Sixteen copper bars of 7.94 mm run through the poles of an alternator's rotor, and at either end of the core one of these must join them all into a cage, whose currents damp the rotor's swings when the load changes. About the axis, the core has four poles 80 mm wide on a 92 mm square centre, with shoes 140 mm wide from 97 mm out to a radius of 123.5 mm; the bars lie at 115 mm radius, 7° and 21° to either side of each pole's middle, two 9.53 mm rods pass 104.8 mm out and 27 mm to either side, the coils fit closely round the poles, and a shaft shoulder of 88 mm bears on the core. It turns at 1,800 rpm, and 800 are needed a year.

Current has to pass from bar to bar and also from pole to pole, so one plate spans all four poles. I cut it from 3.04 mm ETP copper, which conducts well and can be brazed to the bars.

Its outline is the core's own: anything wider would stand in the way of the coils or come nearer to the stator. The 100 mm bore leaves 6 mm round the shaft's shoulder, which must reach the core itself. Between two poles the copper is still 11 mm wide at its narrowest, or 33 mm², and this carries the current across.

The bar holes are 0.2 mm over size, a gap of 0.1 mm all round into which the solder is drawn. The plate is left bare for that. Brazing softens copper, but the bars sit in the core's holes and help to hold the plate at speed. The plate is flat and even, so the same one fits both ends.

The model, in CadQuery:

```python
"""Damper plate."""

from math import cos, radians, sin
import cadquery as cq

CORE_BORE = 80
STATOR_BORE = 250
AIR_GAP = 1.5
POLES = 4
POLE_W = 80
POLE_ROOT = 46
SHOE_W = 140
SHOE_SEAT = 97
POLE_CAP_TOP = 100
SUPPORT_ROD_D = 9.525
SUPPORT_ROD_PITCH = 54
DAMPER_D, DAMPER_R, DAMPER_ANGLES, DAMPER_T = 7.938, 115, (-21, -7, 7, 21), 3.04
PLAY = 0.2


def polar(r, angle):
    return r * cos(radians(angle)), r * sin(radians(angle))


DAMPER_HOLES = [polar(DAMPER_R, 360 * k / POLES + a) for k in range(POLES) for a in DAMPER_ANGLES]
SUPPORT_ROD_SPAN = 2 * POLE_CAP_TOP + SUPPORT_ROD_D

# Poles, pole root and shoes, left long and then trimmed to the rotor's diameter
shoe_depth = STATOR_BORE / 2 - SHOE_SEAT
shoes = (
    cq.Workplane("YZ")
    .polarArray(SHOE_SEAT + shoe_depth / 2, 0, 360, POLES)
    .rect(shoe_depth, SHOE_W)
    .extrude(DAMPER_T)
)
rotor_disc = cq.Workplane("YZ").circle(STATOR_BORE / 2 - AIR_GAP).extrude(DAMPER_T)

plate = (
    cq.Workplane("YZ")
    .rect(STATOR_BORE, POLE_W)
    .extrude(DAMPER_T)
    .union(cq.Workplane("YZ").rect(POLE_W, STATOR_BORE).extrude(DAMPER_T))
    .union(cq.Workplane("YZ").rect(2 * POLE_ROOT, 2 * POLE_ROOT).extrude(DAMPER_T))
    .union(shoes)
    .intersect(rotor_disc)
)

# Holes for the damper bars and the support rods
damper_holes = (
    cq.Workplane("YZ")
    .pushPoints(DAMPER_HOLES)
    .circle((DAMPER_D + PLAY) / 2)
    .extrude(DAMPER_T)
)
plate = plate.cut(damper_holes)
for pitch in ((SUPPORT_ROD_PITCH, SUPPORT_ROD_SPAN), (SUPPORT_ROD_SPAN, SUPPORT_ROD_PITCH)):
    rod_holes = (
        cq.Workplane("YZ")
        .rarray(*pitch, 2, 2)
        .circle((SUPPORT_ROD_D + PLAY) / 2)
        .extrude(DAMPER_T)
    )
    plate = plate.cut(rod_holes)

# The plate's bore, 20 mm wider than the core's, clears the shaft's shoulder
result = plate.cut(cq.Workplane("YZ").circle((CORE_BORE + 20) / 2).extrude(DAMPER_T))
```
